- Number needed: 200,000 a year, without slides in the tool if possible.
- Job: close the gear room of a small servo, carry the output shaft and hang the servo in a truck. Dry dust.
- Datum: middle of the footprint, z = 0 at the servo's floor.
- Below: case rim at z 16.6, 35.5 x 15.0 mm; inside it, lips up to z 17.4, 33.66 x 13.16 mm over their outer faces, locate the cover; four 1.6 mm thread-forming screws on 32.2 x 11.7, tips at z 22.95.
- Truck brackets: tops at z 19.7, 37 mm apart; four rubber grommets on 42.8 x 7.8, 4.2 mm neck, 1.8 mm groove, pushed in from the ends, lower lips sunk in the brackets.
- Output gear at x 6.5: 13.0 mm wheel, z 22.55 to 26.85; 6.0 mm journal above, 59 N sideways; horn from z 29.1. Its lug (radius 4.05 to 5.2, 30 degrees wide, top z 27.95) must stop 105 degrees each way, with 53 N.
- Gear pins to steady: 1.4 mm at x -2.15, top z 27.85, in a gear with a 3.1 mm well down to z 26.05; 1.2 mm at x -9.85, top z 25.55, gear below z 22.55.

One moulding in glass-filled PBT combines bearing, stops, pin sockets and ears, so their positions come from one tool. It parts at the underside of the ears and drafts both ways from there.

The journal runs in a plain 6.08 mm bore. Its 1.7 mm of full length sees 59 / (6 x 1.7) = 5.8 MPa, so no bush is needed. The lug travels in a groove in the roof, and the solid ends of that groove are the stops.

Both pins end in sockets with 0.02 mm of play. The 1.2 mm pin enters its socket 1.2 mm before the other pin does, so it gets the wide funnel, 0.4 mm a side, and guides the cover down. The other socket reaches into the gear's well to gain bearing length.

The ears are 1.8 mm thick, with 4.2 mm seats and 2.6 mm slots through which the rubber is pushed. Stepped pilot holes give each screw 4.35 mm of thread.

The part in CadQuery (millimetres):

```python
"""Gear cover."""

import math
import cadquery as cq

LENGTH, WIDTH = 35.8, 15.3
WALL, DRAFT = 1.05, 0.5
UPPER_SEAM = 16.6
LEAD_IN, TIP_ROOM = 0.3, 0.25  # at mouths, and round the tips of the gears
COVER_CORNER, EDGE_ROUND = 0.7, 0.25
EAR_SPAN, EAR_Z, EAR_THICK, EAR_COVE, EAR_CORNER = 49, 19.7, 1.8, 0.5, 0.2
MOUNT_PITCH, MOUNT_D, MOUNT_SLOT = (42.8, 7.8), 4.2, 2.6  # four seats for M2 screws in rubber grommets
LEDGE_Z, LEDGE_HALF, LEDGE_END_Z = 28.2, 9.6, 25.3
STEP_X, STEP_Z = -10.1, 27.3
TOP_Z, TOP_WIDTH, TOP_BLEND = 28.5, 13.7, 0.6
TOP_ENDS, TOP_FEET, TOP_FOOT_Z = (-14.3, 14.0), (-16.9, 16.2), 25.1
BOSS_D, BOSS_Z = 12.4, 29.0
FRAME_X, FRAME_LENGTH, FRAME_BAR = -7.3, 8.6, 0.6
LABEL_Z = 28.7
CEILING_Z, CROWN = 27.2, (28.2, 11.4)
COLLAR_D, MIDDLE_SOCKET_D, FAR_SOCKET_D = 7.7, 2.8, (2.7, 3.3)
STOP_ANGLE, STOP_BLOCK = 105, 25  # travel to each stop, and the arc of a stop
TRACK_R, TRACK_Z = 5.4, 28.2  # the groove that the stop lug runs in
BRIDGE_Z = 18.05
SCREW_PITCH = (32.2, 11.7)
CORNER_BOSS_R = 1.8
HEAD_SEAT_Z = 0.95
CASE_SCREW = 22
CLEAR_D, PILOT_D, PILOT_SPARE, PILOT_ENTRY = 1.8, 1.36, 1.0, 2.0
STAGES = (
    (0.3, 8, 41, -0.3, 0.9),
    (0.3, 10, 41, -0.35, 1.3),
    (0.4, 9, 28, 0.4, 2.65),
    (0.5, 10, 23, 0.53, 4.3),
)
OUTPUT_X = 6.5
OUTPUT_CENTRES = 8.65
PIN_CENTRES = 7.7
MIDDLE_X = OUTPUT_X - OUTPUT_CENTRES
FAR_X = MIDDLE_X - PIN_CENTRES
MIDDLE_PIN_D, MIDDLE_PIN, MIDDLE_PIN_Z = 1.4, 16, 11.85
FAR_PIN_D, FAR_PIN, FAR_PIN_Z = 1.2, 9, 16.55
PIN_SLIP = 0.02
PIN_FLOAT = 0.15
MIDDLE_FUNNEL = 0.15
FAR_FUNNEL = 0.4
THRUST, GREASE, END_FLOAT, WHEEL_GAP = 0.12, 0.03, 0.15, 0.45
UNDERSIDES = (
    (3.0, 7.0, 0.3, 5.0),
    (2.6, 9.6, 0.5, 8.2),
    (3.2, 8.2, 0.3, 5.7),
)
GEAR_2_RIM = UNDERSIDES[1][2]  # depth of the recess under the second gear
GEAR_2_Z = BRIDGE_Z + GREASE
GEAR_3_Z = GEAR_2_Z - GEAR_2_RIM + STAGES[1][4] + WHEEL_GAP
WHEEL_Z = GEAR_3_Z + THRUST + STAGES[2][4] + WHEEL_GAP
WHEEL_TOP_Z = WHEEL_Z + STAGES[3][4]
GEAR_2_HEIGHT = WHEEL_Z - GEAR_2_Z
GEAR_3_WELL = 0.8
JOURNAL_D, BEARING_PLAY = 6.0, 0.08
LUG_ARC = 30


def level(z, x=0):
    return cq.Workplane("XY", origin=(x, 0, z))


def polar(r, angle):
    return r * math.cos(math.radians(angle)), r * math.sin(math.radians(angle))


def drafted(height):
    """How far a drafted wall leans in over that height."""
    return height * math.tan(math.radians(DRAFT))


def tip_radius(module, teeth, shift):
    return module * (teeth / 2 + 1 + shift)


def rounded_plan(length, width, radius):
    return cq.Sketch().rect(length, width).vertices().fillet(radius)


def cone(x, z, bottom, top, height):
    return cq.Workplane(obj=cq.Solid.makeCone(bottom, top, height, cq.Vector(x, 0, z)))


def sector_plan(z, inner, outer, start, end):
    """A sector round the output axis."""
    middle = (start + end) / 2
    return (
        level(z, OUTPUT_X)
        .moveTo(*polar(inner, start))
        .threePointArc(polar(inner, middle), polar(inner, end))
        .lineTo(*polar(outer, end))
        .threePointArc(polar(outer, middle), polar(outer, start))
        .close()
    )


def corner_blocks(mouth, top):
    """Four blocks that run out from the screws to the corners of the case."""
    radius = CORNER_BOSS_R + drafted(top - mouth)
    block = (
        cq.Workplane("XY")
        .placeSketch(rounded_plan(4 * radius, 4 * radius, radius))
        .extrude(mouth - top, taper=DRAFT)
        .val()
    )
    return (
        level(top)
        .rarray(SCREW_PITCH[0] + 2 * radius, SCREW_PITCH[1] + 2 * radius, 2, 2)
        .eachpoint(lambda loc: block.moved(loc), True)
    )


def drafted_room(mouth, top):
    """The inside of the case, between its walls and the four screw bosses, as a core that draws downward."""
    return (
        level(mouth)
        .rect(LENGTH - 2 * WALL, WIDTH - 2 * WALL)
        .extrude(top - mouth, taper=DRAFT)
        .cut(corner_blocks(mouth, top))
    )


def side_profile(points, width):
    """A side view (x, z), drawn across the case."""
    return cq.Workplane("XZ").polyline(points).close().extrude(width / 2, both=True)


def cover_room():
    """The gear room: full width under the ledges, narrower under the flat top, and hollowed a little round the output wheel."""
    end, drop = LENGTH / 2, LEDGE_Z - CEILING_Z + 0.15
    module, _, teeth, shift, _ = STAGES[3]
    hollow, height = tip_radius(module, teeth, shift) + TIP_ROOM, CEILING_Z - UPPER_SEAM
    crown = (
        level(EAR_Z)
        .rect(*CROWN)
        .extrude(CEILING_Z - EAR_Z, taper=DRAFT)
        .faces(">Z")
        .edges("|Y")
        .chamfer(WALL)
    )
    slopes = side_profile([(-end, UPPER_SEAM), (end, UPPER_SEAM), (end, LEDGE_END_Z - drop), (LEDGE_HALF - 0.4, CEILING_Z),
                           (STEP_X + 4.5, CEILING_Z), (-end, LEDGE_END_Z - drop)], WIDTH)
    return (
        drafted_room(UPPER_SEAM, CEILING_Z)
        .intersect(slopes)
        .union(crown)
        .union(cone(OUTPUT_X, UPPER_SEAM, hollow + drafted(height), hollow, height))
    )


end, ear_top = LENGTH / 2, EAR_Z + EAR_THICK
stop = STOP_ANGLE + LUG_ARC / 2
thrust_z = WHEEL_TOP_Z + END_FLOAT

# walls, drafted both ways from the underside of the ears, and cut to the sloping ledges
outline = rounded_plan(LENGTH, WIDTH, COVER_CORNER)
ledges = side_profile([(-end, EAR_Z), (end, EAR_Z), (end, LEDGE_END_Z), (LEDGE_HALF, LEDGE_Z), (-LEDGE_HALF, LEDGE_Z),
                       (STEP_X, STEP_Z), (-end, LEDGE_END_Z)], 2 * WIDTH)
cover = (
    level(EAR_Z)
    .placeSketch(outline)
    .extrude(TOP_Z - EAR_Z, taper=DRAFT)
    .intersect(ledges)
    .edges()
    .filter(lambda e: e.BoundingBox().zmin > LEDGE_END_Z - 0.1
            and (abs(e.Center().y) > TOP_WIDTH / 2 or abs(e.Center().x) > end - WALL))
    .fillet(EDGE_ROUND)
)

# ears, with a cove that runs out round the corners, and four open seats
seats = (
    level(EAR_Z)
    .rarray(*MOUNT_PITCH, 2, 2)
    .circle(MOUNT_D / 2)
    .extrude(EAR_THICK)
    .union(
        level(EAR_Z)
        .rarray(EAR_SPAN, MOUNT_PITCH[1], 2, 2)
        .rect(EAR_SPAN - MOUNT_PITCH[0], MOUNT_SLOT)
        .extrude(EAR_THICK)
    )
)
cover = (
    cover.union(level(EAR_Z).rect(2 * EAR_SPAN, 2 * WIDTH).extrude(EAR_THICK))
    .edges()
    .filter(lambda e: abs(e.Center().z - ear_top) < 0.01
            and abs(e.Center().x) < EAR_SPAN / 2 and abs(e.Center().y) < WIDTH / 2)
    .fillet(EAR_COVE)
    .intersect(level(EAR_Z).rect(EAR_SPAN, WIDTH).extrude(TOP_Z - EAR_Z, taper=DRAFT))
    .cut(seats)
    .edges()
    .filter(lambda e: abs(e.Center().x) > EAR_SPAN / 2 - EAR_CORNER
            and EAR_Z + 0.1 < e.Center().z < ear_top - 0.1)
    .fillet(EAR_CORNER)
    .union(level(EAR_Z).placeSketch(outline).extrude(UPPER_SEAM - EAR_Z, taper=DRAFT))
)

# flat top with its two chamfers, blended at head and foot; the boss and the label frame
cover = (
    cover.union(side_profile([(TOP_FEET[0], TOP_FOOT_Z), (TOP_FEET[1], TOP_FOOT_Z),
                              (TOP_ENDS[1], TOP_Z), (TOP_ENDS[0], TOP_Z)], TOP_WIDTH))
    .edges("|Y")
    .filter(lambda e: abs(e.Length() - TOP_WIDTH) < 0.01 and e.Center().z > LEDGE_END_Z)
    .fillet(TOP_BLEND)
    .union(level(TOP_Z, OUTPUT_X).circle(BOSS_D / 2).extrude(BOSS_Z - TOP_Z))
    .union(level(TOP_Z, FRAME_X).rect(FRAME_LENGTH, TOP_WIDTH).extrude(BOSS_Z - TOP_Z))
    .cut(level(LABEL_Z, FRAME_X)
         .rect(FRAME_LENGTH - 2 * FRAME_BAR, TOP_WIDTH - 2 * FRAME_BAR)
         .extrude(BOSS_Z - LABEL_Z))
    .cut(cover_room())
)

# output bearing, the lug's track and the two stops
bore = (JOURNAL_D + BEARING_PLAY) / 2
bearing = (
    level(thrust_z, OUTPUT_X)
    .circle(COLLAR_D / 2)
    .extrude(CEILING_Z - thrust_z)
    .union(sector_plan(thrust_z, JOURNAL_D / 2, TRACK_R, stop, stop + STOP_BLOCK).extrude(CEILING_Z - thrust_z))
    .union(sector_plan(thrust_z, JOURNAL_D / 2, TRACK_R, -stop - STOP_BLOCK, -stop).extrude(CEILING_Z - thrust_z))
)
cover = (
    cover.union(bearing)
    .cut(sector_plan(CEILING_Z, COLLAR_D / 2, TRACK_R, -stop, stop).extrude(TRACK_Z - CEILING_Z))
    .cut(level(thrust_z, OUTPUT_X).circle(bore).extrude(BOSS_Z - thrust_z))
    .cut(cone(OUTPUT_X, thrust_z, bore + LEAD_IN, bore, LEAD_IN))
)

# sockets for the upper ends of the gear pins; the far pin meets its wide funnel first, and leads the middle pin in
middle_z, far_z = thrust_z - GEAR_3_WELL, GEAR_2_Z + GEAR_2_HEIGHT + END_FLOAT
cover = (
    cover.union(level(middle_z, MIDDLE_X).circle(MIDDLE_SOCKET_D / 2).extrude(CEILING_Z - middle_z))
    .union(cone(FAR_X, far_z, FAR_SOCKET_D[0] / 2, FAR_SOCKET_D[1] / 2, CEILING_Z - far_z))
)
for x, d, mouth, top, funnel in ((MIDDLE_X, MIDDLE_PIN_D, middle_z, MIDDLE_PIN_Z + MIDDLE_PIN, MIDDLE_FUNNEL),
                                 (FAR_X, FAR_PIN_D, far_z, FAR_PIN_Z + FAR_PIN, FAR_FUNNEL)):
    cover = (
        cover.cut(level(mouth, x).circle((d + PIN_SLIP) / 2).extrude(top + PIN_FLOAT - mouth))
        .cut(cone(x, mouth, d / 2 + funnel, d / 2, funnel))
    )

# stepped pilot holes for the case screws
depth = HEAD_SEAT_Z + CASE_SCREW + PILOT_SPARE - UPPER_SEAM
screws = level(UPPER_SEAM).rarray(*SCREW_PITCH, 2, 2)
cover = (
    cover.cut(screws.circle(CLEAR_D / 2).extrude(PILOT_ENTRY))
    .cut(screws.circle(PILOT_D / 2 + drafted(depth) / 2).extrude(depth, taper=DRAFT, combine=False))
)

result = cover
```
